- Lower housing of a heated water bath. It closes the electrics from below and carries the bath.
- Datum: bench, under the bowl's centre; z up, y back, in mm.
- Four pillars from the bowl end at (±58, ±58), z = 41.5, with M4 threads. Load from the full bowl and the jacket: 65 N.
- Upper jacket rests at z = 60; its lip is 147.3 in radius inside.
- Silicone foam lies between the bowl's rim and the jacket's top edge, which is 2.2 wide and 157.5 in mean radius. The pillar screws draw the bowl down and squeeze the foam from 4.2 to 2.8.
- Cut-out with a 4 mm reset button at the centre, tip at z = 58.5, body above 62.5. Reset from below with a pencil, away from live terminals.
- Power board 64 x 100 about (-88, 0), underside at z = 19.5.
- Mains inlet 57 x 27, snapped into the rear wall at z = 34.
- Console 154 wide in front; two screws at (±84, -105), z = 19.5. Its underside is open from y = -149 back, 150 wide, and the tub's floor closes it.
- Cable tie for the control leads, through the floor at (-60, -108).
- Four glued feet, 8 high.
- Water may enter and must drain. 230 V inside.
- 3,000 a year.

Mains, warmth and spilt water decide the material: flame-retardant PBT-GF30. Injection moulding forms all the bosses at once, with a slide for the inlet's window.

The tub is a dish with 2.5 mm walls, 146 in radius below and 147 at the rim, where it fits inside the jacket's lip. The rear is flat, so the inlet snaps in squarely.

Hollow posts rise to the four pillars, and screws enter them from below. Two crossed ribs, 30 high, join the posts to the wall. They carry two loads: the bath's weight, at most about 16 N down on a post, to the feet, which stand under the ribs, and the pull of the squeezed foam to the wall. If the foam presses with 0.1 MPa, that is about 220 N in all, or 55 N up on a post. The ribs also keep water out of the power board's quarter.

A central tube leads a pencil to the reset button. Its top, at z = 62 with a 5.4 hole, closes round the button, so the pencil cannot reach the terminals.

Fifteen slots, 2.5 wide, let in air and drain every section between the ribs. Bosses at 19.5 carry board and console.

The part in CadQuery (millimetres):

```python
"""Tub. Two crossed ribs carry the pillars' pull to the wall, and keep water from the power board's quarter."""

from math import cos, radians, sin, tan
import cadquery as cq

UP = (0, 0, 1)
DOWN = (0, 0, -1)
SIDES = (-1, 1)
WALL = 2.5
BOWL_UNDER = 77.5
TUB_Z, TUB_R, TUB_FLAT = (8, 60), (146, 147), 139
FLOOR_Z = TUB_Z[0] + WALL
CONSOLE_W = 154
CONSOLE_BACK = -100
TONGUE_Y = -148.5
BOSS_TOP, EARS, INLET_Z, INLET_SIZE = 19.5, [(s * 84, CONSOLE_BACK - 5) for s in SIDES], 34, (57, 27)
POWER_BOARD, POWER_BOARD_AT, TIE_AT = (64, 100), (-88, 0), (-60, -108)
HEATER_PAD = 5
PILLARS, PILLAR_L, STUD_FLANGE, TUB_RIB_H = [(i * 58, j * 58) for i in SIDES for j in SIDES], 35, 1, 30
PILLAR_SEAT = BOWL_UNDER - STUD_FLANGE - PILLAR_L
ON_INLET = cq.Plane(origin=(0, TUB_FLAT, TUB_Z[0]), xDir=(1, 0, 0), normal=(0, sin(radians(91)), cos(radians(91))))


def post(at, along, d, length, draft=0):
    """A round feature that narrows by its draft."""
    at, along, end = cq.Vector(*at), cq.Vector(*along), d / 2 - length * tan(radians(draft))
    if draft:
        return cq.Workplane(obj=cq.Solid.makeCone(d / 2, end, length, at, along))
    return cq.Workplane(obj=cq.Solid.makeCylinder(d / 2, length, at, along))


def flared(plane, at, size, length, draft=0.6):
    """A rectangular opening that widens by its draft, with sharp corners."""
    spread = 2 * abs(length) * tan(radians(draft))
    return (
        cq.Workplane(plane, origin=at)
        .rect(*size)
        .workplane(offset=length)
        .rect(size[0] + spread, size[1] + spread)
        .loft(ruled=True)
    )


def board_holes(size, at=(0, 0)):
    return [(at[0] + i * (size[0] / 2 - 4), at[1] + j * (size[1] / 2 - 4)) for i in SIDES for j in SIDES]


def tub_form(inset):
    low = TUB_Z[0] + inset
    form = (
        cq.Workplane("XZ")
        .polyline([(0, low), (TUB_R[0] - inset, low), (TUB_R[1] - inset, TUB_Z[1]), (0, TUB_Z[1])])
        .close()
        .revolve(360, (0, 0, 0), (0, 1, 0))
        .edges("<Z")
        .fillet(3 - inset)
    )
    flat = (
        cq.Workplane(ON_INLET)
        .workplane(offset=-inset)
        .center(0, TUB_Z[0] - INLET_Z)
        .rect(160, 80)
        .extrude(30)
    )
    return form.cut(flat)


RESET_TOP = BOWL_UNDER - HEATER_PAD - 10.5
TUB_WELLS = [((0, 0, TUB_Z[0]), UP, 9, RESET_TOP - 2 - TUB_Z[0], 1), *[((*p, TUB_Z[0]), UP, 9.8, PILLAR_SEAT - WALL - TUB_Z[0], 1) for p in PILLARS]]
VENTS = [*[(x, s * 18) for x in range(70, 111, 8) for s in SIDES], (-132, 0), (0, -90), (45, 100)]  # air, and a drain between each two ribs

tongue = (
    cq.Workplane(origin=(0, TONGUE_Y + 20, FLOOR_Z))
    .rect(CONSOLE_W - 6, 40)
    .extrude(-WALL, taper=2)
)
tub_notch = flared("XY", (0, -140, FLOOR_Z), (CONSOLE_W + 3, 50), TUB_Z[1])
inlet_window = flared("XZ", (0, TUB_FLAT - WALL - 1, INLET_Z), (INLET_SIZE[0] + 0.2, INLET_SIZE[1] + 0.2), -60)

tub = tub_form(0).union(tongue).cut(tub_form(WALL)).cut(tub_notch).cut(inlet_window)

for s in SIDES:
    rib = (
        cq.Workplane(origin=(0, 0, FLOOR_Z))
        .transformed(rotate=(0, 0, s * 45))
        .rect(2 * TUB_R[0] - 2, 2)
        .extrude(TUB_RIB_H, taper=0.55)
    )
    tub = tub.union(rib)

ties = (
    cq.Workplane(origin=(0, 0, FLOOR_Z))
    .pushPoints([(TIE_AT[0] + s * 3, TIE_AT[1]) for s in SIDES])
    .rect(2, 4)
    .extrude(-WALL, taper=2)
)
tub = tub.cut(ties)

tub = tub.union(post((0, 0, FLOOR_Z), UP, 13.4, RESET_TOP - FLOOR_Z, 1))  # leads a pencil to the cut-out's button, and closes round the button
tub = tub.cut(post((0, 0, RESET_TOP), DOWN, 5.4, 2))
for p in PILLARS:
    tub = tub.union(post((*p, FLOOR_Z), UP, 14.2, PILLAR_SEAT - FLOOR_Z, 1))
    tub = tub.cut(post((*p, PILLAR_SEAT), DOWN, 4.5, WALL))
for well in TUB_WELLS:
    tub = tub.cut(post(*well))

vents = (
    cq.Workplane(origin=(0, 0, FLOOR_Z))
    .pushPoints(VENTS)
    .rect(2.5, 24)
    .extrude(-WALL, taper=2)
)
tub = tub.cut(vents)

for p in (*board_holes(POWER_BOARD, POWER_BOARD_AT), *EARS):
    tub = tub.union(post((*p, FLOOR_Z), UP, 6.2, BOSS_TOP - FLOOR_Z, 1))
    tub = tub.cut(post((*p, FLOOR_Z), UP, 2.4, 10))

result = tub
```
